Join a 9 g servo and an ultrasonic sensor board into one head that pans 90 degrees each way. Datum: pan axis, and the plane on which the servo's ears rest.

The servo stands with its output down. Its case, 12.5 x 22.5, is centred 5 mm ahead of the axis and reaches 3 mm below the plane; the ears have M2 holes 28 apart, fore and aft. The sensor board is 45 x 20, upright, its front face 33.5 ahead of the axis and its centre 15 above the plane. On that face are two 16 mm cans, 25.4 apart and 12 long, a 10.2 x 3.8 crystal 7 below centre, and four bare solder joints at 2.54 pitch, 8.5 above centre. It has M1.4 holes at 41 x 17.

Keep within 6 mm below the plane, and 27 mm behind the axis. If the robot drives into a wall, the cans are pushed with 4.5 N. Yearly quantity is 3,000.

Servo and board sit at right angles, so one bent plate joins them. The board's bare joints lie close to it, so it should insulate: 2 mm acrylic, laser-cut and bent hot at a 2 mm inside radius.

The upright face is 48 x 30 mm, 1.5 mm wider than the board on either side. The board goes behind it, with the cans through 16.4 mm holes; they stand 10 mm proud, clear of the plate. A slot takes the crystal and a small window the solder joints.

The foot has a 13 x 23 mm window. The servo drops in from above, its ears rest on the foot, and M2 screws go through. Alongside the window the foot narrows, and it ends rounded, 15 mm behind the axis.

With 4.5 N on the cans, 16 mm above the foot's middle, the foot is weakest at the window's front edge, where 35 mm of width is left: at most 6 x 72 / (35 x 2²) = 3.1 MPa, little for acrylic. Sharp knocks are to be tested.

The model, in build123d:

```python
"""Head bracket. The origin lies on the pan axis at the foot's underside, 2 mm below the plane on which the servo's ears rest; the sensor faces -y."""

from build123d import *

CUT = Mode.SUBTRACT
M2_CLEAR = 2.2
ACRYLIC_T, ACRYLIC_BEND_R = 2, 2
BEND_OUT = ACRYLIC_T + ACRYLIC_BEND_R
FACE_Y = -35.5
FACE_W = 48
FACE_H = 30
FACE_R = 4
FOOT_FULL_Y = -16
FOOT_END = (13, 2)
SERVO_Y = -5
SERVO_SCREWS = 28
SERVO_WINDOW = (13, 23)
SONAR_Z = 17
SONAR_SCREWS = (41, 17)
CAN = (16, 12)
CAN_PITCH = 25.4
CRYSTAL = (10.2, 3.8, 3.5)
CRYSTAL_Y = -7
SONAR_PINS_Y = 8.5
PIN_WINDOW = (11, 4)


def quarter_bend(plane, centre, inner, outer, toward):
    """The section of a right-angle bend, in the quadrant that toward points to."""
    with BuildSketch(plane) as section:
        with Locations(centre):
            Circle(outer)
            Circle(inner, mode=CUT)
            Rectangle(outer, outer, align=[Align.MIN if t > 0 else Align.MAX for t in toward], mode=Mode.INTERSECT)
    return section.sketch


def row(count, pitch, x=0, y=0, along="x"):
    steps = [(k - (count - 1) / 2) * pitch for k in range(count)]
    return [(x + s, y) if along == "x" else (x, y + s) for s in steps]


def corners(size):
    return [(sx * size[0] / 2, sy * size[1] / 2) for sy in (-1, 1) for sx in (-1, 1)]


def head_face():
    """The upright part, seen from the front; y = 0 is the foot's underside."""
    with BuildSketch() as face:
        with Locations((0, BEND_OUT)):
            Rectangle(FACE_W, FACE_H - BEND_OUT, align=(Align.CENTER, Align.MIN))
        fillet(face.vertices().group_by(Axis.Y)[-1], FACE_R)
        with Locations((0, SONAR_Z)):
            with Locations(*row(2, CAN_PITCH)):
                Circle(CAN[0] / 2 + 0.2, mode=CUT)
            with Locations(*corners(SONAR_SCREWS)):
                Circle(0.8, mode=CUT)
            with Locations((0, CRYSTAL_Y)):
                SlotOverall(CRYSTAL[0] + 1.2, CRYSTAL[1] + 1.2, mode=CUT)
            with Locations((0, SONAR_PINS_Y)):
                RectangleRounded(*PIN_WINDOW, 0.4, mode=CUT)
    return face.sketch


def head_foot():
    with BuildSketch() as foot:
        half = [(FACE_W / 2, FACE_Y + BEND_OUT), (FACE_W / 2, FOOT_FULL_Y), (FOOT_END[0] - 2, sum(FOOT_END))]
        Polygon(*half, *[(-x, y) for x, y in reversed(half)], align=None)
        fillet([v for v in foot.vertices() if v.Y > FOOT_FULL_Y - 1], FOOT_END[0] - 2)
        with Locations((0, SERVO_Y)):
            RectangleRounded(*SERVO_WINDOW, 0.4, mode=CUT)
            with GridLocations(1, SERVO_SCREWS, 1, 2):
                Circle(M2_CLEAR / 2, mode=CUT)
    return foot.sketch


with BuildPart() as bracket:
    extrude(head_foot(), ACRYLIC_T, dir=(0, 0, 1))
    extrude(quarter_bend(Plane.YZ, (FACE_Y + BEND_OUT, BEND_OUT), ACRYLIC_BEND_R, BEND_OUT, (-1, -1)), FACE_W / 2, both=True)
    extrude(Plane.XZ.offset(-FACE_Y) * head_face(), ACRYLIC_T, dir=(0, 1, 0))

result = bracket.part
```
